The tube of a compact air cylinder has to guide and seal a 32 mm piston over a 40 mm stroke at up to 9 bar. A cap enters each end with a 31.9 mm spigot, 6 mm long, that carries an O-ring. The piston with its buffer is 46.5 mm long and travels from one spigot to the other. Four tie rods on a 33 mm square, 5.3 mm thick, run alongside and squeeze the tube between the caps with about 16.7 kN in all. Low mass matters, the air is filtered, and the volume is 10,000 a year.

The length adds up from what goes inside: two 6 mm spigots, 46.5 mm of piston and 40 mm of stroke make 98.5 mm.

Pressure hardly loads the wall: 0.9 × 16 / 2 = 7 MPa. The tie rods load it more. With a 36 mm outside, the end face left by the chamfer has 163 mm², so they press it with 16,700 / 163 = 102 MPa, which 6063-T6 bears. The tie rods still pass 2.7 mm clear.

Drawn tube comes close to size, so it is only cut, fine bored to 32 mm and chamfered. The chamfer is 0.5 mm deep and 1.4 mm long at both ends, to lead piston seals and O-rings in without cutting them. Anodising gives the seals a hard surface to run on.

The model, in CadQuery:

```python
"""Barrel."""

import cadquery as cq

BORE = 32
BARREL_D = 36
BARREL_L = 98.5
BARREL_LEAD = (0.5, 1.4)  # lead-in for the seals: across, along

across, along = BARREL_LEAD
a, b = BORE / 2, BARREL_D / 2
barrel = (
    cq.Workplane("XZ")
    .polyline([(a + across, 0), (b, 0), (b, BARREL_L), (a + across, BARREL_L), (a, BARREL_L - along), (a, along)])
    .close()
    .revolve(360, (0, 0), (0, 1))
)

result = barrel
```
